The receiver of a radio-controlled floor robot has a thin wire aerial, 1.1 mm in diameter, which needs a support above the wiring.

- Fixing: one M3 screw with a 7 mm washer at a corner of the circuit board. The screw's centre is 4.5 mm from both board edges, and the foot must stay on the board.
- Height: the top between 100 and 125 mm above the board.
- The aerial is wound round the support by hand.
- Students work over the robot, so the top must not end in a point.
- Knocks happen. After being pushed 20 mm aside at the top, the support must spring back.
- Two a year, with no special tooling. Indoor use.

A support that gives way is safer here than a stiff one, so I bend it in one piece from 1.6 mm stainless spring wire.

The foot is a flat open eye with a centreline radius of 3.2 mm. Its outside radius of 4 mm stays within the board's edge, and the 7 mm washer bears on the wire round three quarters of a turn. The stem then turns up and leans to one side, with two gentle bends of 60 mm radius. Its top is about 113 mm above the board.

For a 20 mm push at about 110 mm height, the stress at the foot is 3 × 190,000 × 0.8 × 20 / 110² = 750 MPa. Spring-hard 301 bears this and returns, while soft wire would stay bent.

The top ends in a three-quarter loop of 4.3 mm radius, which meets a hand or face with a round bend instead of a cut end.

CAD program (CadQuery, mm):

```python
"""Mast."""

import math

import cadquery as cq

mast_d, mast_eye_r, mast_eye_angle = 1.6, 3.2, 270  # spring wire, which gives way to a knock
mast_bends = [(2, 100, 3.2), (26, 7, 60), (55, 15, 60), (7, 270, 4.3)]  # straight, then angle and radius
mast_end = 2.5


def eye_point(angle):
    a = math.radians(angle)
    return cq.Vector(mast_eye_r * math.cos(a), mast_eye_r * math.sin(a), mast_d / 2)


def direction(angle):
    """Unit vector in the plane of the stem, turned from +y toward +z."""
    a = math.radians(angle)
    return cq.Vector(0, math.cos(a), math.sin(a))


def mast_line():
    """About the screw that holds it: a flat eye, then a stem that leans toward -y and ends in a loop."""
    eye = [eye_point(180 + a) for a in (mast_eye_angle, mast_eye_angle / 2, 0)]
    edges = [cq.Edge.makeThreePointArc(*eye)]
    at, heading = eye[-1], 0
    for straight, angle, r in mast_bends:
        bend = at + direction(heading) * straight
        edges.append(cq.Edge.makeLine(at, bend))
        center = bend - direction(heading - 90) * r
        middle, at = [center + direction(heading - 90 + a) * r for a in (angle / 2, angle)]
        edges.append(cq.Edge.makeThreePointArc(bend, middle, at))
        heading += angle
    edges.append(cq.Edge.makeLine(at, at + direction(heading) * mast_end))
    return cq.Wire.assembleEdges(edges)


path = mast_line()
mast = (
    cq.Workplane(cq.Plane(origin=eye_point(180 + mast_eye_angle), normal=path.tangentAt(0)))
    .circle(mast_d / 2)
    .sweep(path, transition="transformed")
)

result = mast
```
